Three hot spring contacts lie loose in a rigid connector nose. Close its back, take their thrust (17 N each) and keep out the PVC melt that is shot behind you.

The nose's face is y = 0, its rear y 32: 28×20 mm, upper corners cut by 7.5. Pockets at (x, z) = (±6.5, −4) and (0, 4) have mouths 8.6×6.6 mm, with side grooves to 10.1×4.7. The contacts' boxes, 4.2 mm high, end at y 24. Their crimps start 1.8 mm off each pocket's axis: inboard on the lower two, toward +x above. The 3.9 mm cores, already crimped, leave at (±2.7, −4) and (3.8, 4), each through a round seat in the nose's rear, 3.6 mm wide and 1.6 deep, that cuts into its pocket's edge.

Available: 3.6 mm holes at (±9, 2); side flats at x ±13.4, which end at y 23.5 in a groove down to x ±13. Clear a 2 mm gate stub, 0.6 high, at (−7, 6). Width limit 31 mm. 60,000 a year.

It sits beside hot contacts and must not creep under thrust, so it is injection moulded in PBT-GF30 V0.

A 2 mm plate covers the nose's rear. From it three posts, 3.2×4.4 mm, reach to y 24.1, just behind the boxes. They stand 0.4 mm off the pockets' axes, away from the crimps.

The cores cannot be threaded through holes, so the slots are open at the edge. The lower two cores share an entry from below; the upper one goes in at 60° and round a knee. The slots are 3.6 mm wide and squeeze the cores, which holds back the melt. Spigots 1.5 mm long plug the rest of the pockets' mouths.

Two dowels locate the plate. Two latches, 5 mm wide, catch the edge by 0.4 mm; over about 8.9 mm of free length that strains them 0.7%. A shallow recess, 2.4 mm wide and 0.8 mm deep, takes the gate stub. At 0.6 mm, just the stub's height, a stub cut slightly long would hold the plate off the nose. The extra 0.2 mm still leaves 1.2 mm of plate.

The part in CadQuery (millimetres):

```python
"""Rear holder."""

import math
import cadquery as cq

REAR = (0, 1, 0)
POLE_PITCH, EARTH_OFFSET = 13, 8
POLES = [(-POLE_PITCH / 2, -EARTH_OFFSET / 2, 1),
         (POLE_PITCH / 2, -EARTH_OFFSET / 2, -1),
         (0, EARTH_OFFSET / 2, 1)]  # x, z and the way x runs
RIGID_DRAFT, SOFT_DRAFT, PLAY = 0.6, 1, 0.1
KEY_Y = 22.5
KEY_W = 2
NOSE_W = 28
NOSE_H = 20
NOSE_R = 3.5
NOSE_CHAMFER = 7.5
CHAMFER_R = 2.5
NOSE_END = 32
RING_DEPTH = 1
CHANNEL_W = 8.6
CHANNEL_H = 6.6
POCKET_R = 0.5
POCKET_PLAY = 0.25
CORING_D, CORINGS = 3.6, [(-9, 2), (9, 2)]
STRIP_T = 0.8
BEND_R = 0.9
BOX_W = 9.6
BOX_H = 4.2
BOX_END = 24
FOLD_X = BOX_W / 2 - BEND_R - STRIP_T
CRIMP_X = FOLD_X + 0.7
HOLDER_T, HOLDER_INSET, SPIGOT_L, POST_W, POST_H, POST_X, DOWEL_L = 2, 0.6, 1.5, 3.2, 4.4, -0.4, 2.5
CORE_SLOT, ENTRY_W = 3.6, 4  # the slots squeeze the cores, which shuts the melt out of the pockets
EARTH_KNEE, EARTH_ENTRY_ANGLE = 2, 60
LATCH_W, LATCH_Z, LATCH_ROOT, LATCH_T, HOOK_L, HOOK_LAND = 5, -2.5, 1, 0.8, 1.4, 0.4
HOLDER_END, LATCH_X, CATCH_Y = NOSE_END + HOLDER_T, NOSE_W / 2 - HOLDER_INSET, KEY_Y + KEY_W / 2
STUB_L = 0.6
NOSE_GATE = ((-7, NOSE_END, 6), REAR, 2)


def across(y):
    """The plane across an end at y; it looks toward the mating face."""
    return cq.Workplane("XZ", origin=(0, y, 0))


def pole_spots(x=0):
    """Points across an end, x from each pole toward its crimp."""
    return [(px + side * x, pz) for px, pz, side in POLES]


def stub(at, way, diameter, length=STUB_L):
    """What stays of a gate once its sprue is cut off."""
    return cq.Workplane(cq.Plane(at, (1, 0, 0), way)).circle(diameter / 2).extrude(length)


def gate_relief():
    """The holder's recess over the stub of the nose's gate, deeper than the stub in case it is cut long."""
    at, way, diameter = NOSE_GATE
    return stub(at, way, diameter + 4 * PLAY, STUB_L + 2 * PLAY)


def nose_plate(inset, thickness):
    """A plate on the nose's end, its outline inset all round."""
    return (
        across(NOSE_END)
        .rect(NOSE_W - 2 * inset, NOSE_H - 2 * inset)
        .extrude(-thickness)
        .edges("|Y and >Z").chamfer(NOSE_CHAMFER - (2 - math.sqrt(2)) * inset)
        .edges("|Y and (not <Z)").fillet(CHAMFER_R - inset)
        .edges("|Y and <Z").fillet(NOSE_R - inset)
    )


def spigots(width, height, radius):
    """A rounded block at each pole."""
    return (
        across(NOSE_END)
        .pushPoints(pole_spots())
        .rect(width, height)
        .extrude(SPIGOT_L)
        .edges("|Y").fillet(radius)
    )


def make_rear_holder():
    # Takes the crimped cores from the side and latches on the nose; its posts take the contacts' thrust
    knee_x, knee_z = CRIMP_X + EARTH_KNEE, EARTH_OFFSET / 2
    hook, tip = NOSE_W / 2 - RING_DEPTH, CATCH_Y - HOOK_L
    part = nose_plate(HOLDER_INSET, HOLDER_T)

    # a spigot in each pocket's mouth
    grow = POCKET_PLAY - PLAY
    part = part.union(spigots(BOX_W + 2 * grow, BOX_H + 2 * grow, BEND_R + STRIP_T + grow))
    part = part.union(spigots(CHANNEL_W - 2 * PLAY, CHANNEL_H - 2 * PLAY, POCKET_R))

    # open slots for the cores
    depth = HOLDER_T + SPIGOT_L
    entry = math.radians(EARTH_ENTRY_ANGLE)
    pole_slot = (
        across(HOLDER_END)
        .moveTo(0, -EARTH_OFFSET / 2)
        .slot2D(POLE_PITCH - 2 * CRIMP_X + CORE_SLOT, CORE_SLOT)
        .extrude(depth)
        .moveTo(0, -EARTH_OFFSET / 2 - NOSE_H / 2)
        .rect(ENTRY_W, NOSE_H)
        .extrude(depth)
    )
    earth_slot = (
        across(HOLDER_END)
        .moveTo(knee_x - EARTH_KNEE / 2, knee_z)
        .slot2D(EARTH_KNEE + CORE_SLOT, CORE_SLOT)
        .extrude(depth)
        .moveTo(knee_x + NOSE_H * math.cos(entry), knee_z + NOSE_H * math.sin(entry))
        .slot2D(2 * NOSE_H + CORE_SLOT, CORE_SLOT, EARTH_ENTRY_ANGLE)
        .extrude(depth)
    )
    part = part.cut(pole_slot).cut(earth_slot)

    post_outline = cq.Sketch().rect(POST_W, POST_H).vertices().fillet(POCKET_R)
    for x, z in pole_spots(POST_X):
        post = (
            cq.Workplane("XZ", origin=(x, NOSE_END, z))
            .placeSketch(post_outline)
            .extrude(NOSE_END - BOX_END - PLAY, taper=RIGID_DRAFT)
        )
        part = part.union(post)

    dowels = (
        across(NOSE_END)
        .pushPoints(CORINGS)
        .circle(CORING_D / 2 - PLAY)
        .extrude(DOWEL_L, taper=SOFT_DRAFT)
    )
    part = part.union(dowels).cut(gate_relief())

    # two latches, whose sloping catches draw the plate tight on the nose
    latch = (
        cq.Workplane("XY", origin=(0, 0, LATCH_Z))
        .polyline([(LATCH_X, HOLDER_END), (LATCH_X, CATCH_Y), (hook, CATCH_Y - PLAY), (hook, CATCH_Y - HOOK_LAND),
                   (LATCH_X + PLAY, tip), (LATCH_X + LATCH_T, tip), (LATCH_X + LATCH_ROOT, HOLDER_END)])
        .close()
        .extrude(LATCH_W / 2, both=True)
    )
    return part.union(latch).union(latch.mirror("YZ"))


result = make_rear_holder()
```
